Two wheel axles, 170 mm apart, leave a mower's belt drive through this cover, which carries their outer bearings and keeps out water and grass. Heights run outward from the chassis wall. The cover closes at height 8 on a plate with an O-ring on a loop of 23 mm radius round the axles, four M4 threads at (±70, ±29.5) and two 4 mm dowels at (±114.5, 0), from midway between the axles. The pulleys are 41.4 mm across and end at 27. Each bearing comes in a flanged bush: 34 mm diameter from 29.5 to 35.6, with a flange of 37.6 mm below that. It loads its seat with up to 340 N. Shaft seals are 15 x 24 x 5 mm. The tyres' backs pass at height 33 and a 25 mm washer turns at 45. Left and right use the same cover, 8,000 a year.

Each axle has one bearing here and one in the plate behind, so position matters most. I die-cast the cover in aluminium and cut its joint face, seats and dowel holes from the inside in one set-up. The dowels then carry that position over to the plate.

The body is a long oval with a 2 mm roof that ends at 29.5 mm, 3.5 mm short of the tyres. Inside, the pulleys clear the wall by just under 0.9 mm. Only round the axles does the cover rise further, in two turrets that reach into the wheels and end at 43 mm, 2 mm from the washer.

Each turret is bored in steps: 34 mm for the bush, then 24 mm for the seal, then a 20 mm opening whose lip stops the seal. All steps narrow outward, so one side gives access to all. Six ears 3 mm thick take screws and dowels. The outside is powder coated, with the machined faces masked.

The part in CadQuery (millimetres):

```python
"""Belt cover."""

import math
import cadquery as cq

AXLE_X = 85
CLEAR_4 = 4.5


def four(x, y):
    return [(-x, -y), (-x, y), (x, -y), (x, y)]


CASE_R = 25
JOINT_H = 8
EAR_R = 4
EAR_T = 3
EAR_OUT = 29.5
DOWEL_D = 4
DOWEL_HOLE = DOWEL_D + 0.05
CASE_SCREWS, CASE_DOWELS = four(70, EAR_OUT), [(-AXLE_X - EAR_OUT, 0), (AXLE_X + EAR_OUT, 0)]
COVER_H, COVER_T, COVER_R = 29.5, 2, 22
BUSH_D, BUSH_BOSS_H, END_PLAY = 34, 11, 0.3
BEARING_W = 7
INNER_BEARING = 6
OUTER_BEARING = 27.2
BUSH_R = (BUSH_D - 0.04) / 2
SEAL_D, SEAL_W, SEAL_AT, SEAL_LIP = 24, 5, 36.5, 1.5


def tan(degrees):
    return math.tan(math.radians(degrees))


def turned(outline):
    """The solid of revolution of an outline in radius and height."""
    return cq.Workplane("XZ").polyline(outline).close().revolve(360, (0, 0, 0), (0, 1, 0))


def stadium(radius, z0, z1, draft=0.0, length=2 * AXLE_X):
    """The outline of a drive side, with this radius at z0, widening down to z1."""
    foot = radius + (z0 - z1) * tan(draft)
    return (
        cq.Workplane("XY", origin=(0, 0, z1))
        .slot2D(length + 2 * foot, 2 * foot)
        .workplane(offset=z0 - z1)
        .slot2D(length + 2 * radius, 2 * radius)
        .loft(ruled=True)
    )


def case_ears(z0, z1):
    """The lugs for the cover's screws and dowels, which widen toward z1."""
    neck = EAR_OUT - CASE_R + 0.5
    ear = stadium(EAR_R, z0, z1, 2, neck).translate((-neck / 2, 0, 0))
    places = [(x, y, math.copysign(90, y)) for x, y in CASE_SCREWS] + [(x, y, 180 * (x < 0)) for x, y in CASE_DOWELS]
    return [ear.rotate((0, 0, 0), (0, 0, 1), angle).translate((x, y, 0)) for x, y, angle in places]


AXLE_SEATS = [(-AXLE_X, 0), (AXLE_X, 0)]
BUSH_FOOT = INNER_BEARING - 1.1
BUSH_LIP = 1.8
OUTER_BUSH = OUTER_BEARING + BEARING_W + END_PLAY + INNER_BEARING  # an outer bush is an inner one turned over
COVER_ROOF, COVER_SEAT, COVER_BORE_END = COVER_H - COVER_T, OUTER_BUSH - BUSH_BOSS_H, OUTER_BUSH - BUSH_FOOT + 0.4
COVER_RECESS_R, SEAL_END, SEAL_LIP_R = BUSH_R + BUSH_LIP + 0.7, SEAL_AT + SEAL_W, SEAL_D / 2 - 2


def cover_seat():
    """The room for a bush and a seal, all bored from the inside."""
    return turned([
        (0, COVER_ROOF),
        (COVER_RECESS_R, COVER_ROOF),
        (COVER_RECESS_R, COVER_SEAT),
        (BUSH_D / 2 + 0.4, COVER_SEAT),
        (BUSH_D / 2, COVER_SEAT + 0.4),
        (BUSH_D / 2, COVER_BORE_END),
        (SEAL_D / 2 + 0.4, COVER_BORE_END),
        (SEAL_D / 2, COVER_BORE_END + 0.4),
        (SEAL_D / 2, SEAL_END),
        (SEAL_LIP_R, SEAL_END),
        (SEAL_LIP_R - 0.1, SEAL_END + SEAL_LIP),
        (0, SEAL_END + SEAL_LIP),
    ])


def make_belt_cover():
    """Its seats are bored in one set-up with its dowel holes, as the side plate's are, so that each axle's bearings lie in line."""
    top = SEAL_END + SEAL_LIP
    cover = stadium(CASE_R - (COVER_H - JOINT_H) * tan(1.1), COVER_H, JOINT_H, 1.1).faces(">Z").edges().fillet(2)
    for ear in case_ears(JOINT_H + EAR_T, JOINT_H):
        cover = cover.union(ear)
    room = stadium(COVER_R - (COVER_ROOF - JOINT_H) * tan(1.3), COVER_ROOF, JOINT_H, 1.3).faces(">Z").edges().fillet(0.6)
    cover = cover.cut(room)

    boss = turned([
        (0, COVER_H - 1),
        (COVER_R, COVER_H - 1),
        (BUSH_D / 2 + 2.2, COVER_BORE_END + 2),
        (SEAL_D / 2 + 2.4, COVER_BORE_END + 2.4),
        (SEAL_D / 2 + 2.2, top),
        (0, top),
    ])
    seat = cover_seat()
    for x, y in AXLE_SEATS:
        cover = cover.union(boss.translate((x, y, 0))).cut(seat.translate((x, y, 0)))

    joint = cq.Workplane("XY", origin=(0, 0, JOINT_H))
    cover = cover.cut(joint.pushPoints(CASE_SCREWS).circle(CLEAR_4 / 2).extrude(EAR_T))
    joint = cq.Workplane("XY", origin=(0, 0, JOINT_H))
    return cover.cut(joint.pushPoints(CASE_DOWELS).circle(DOWEL_HOLE / 2).extrude(EAR_T))


result = make_belt_cover()
```
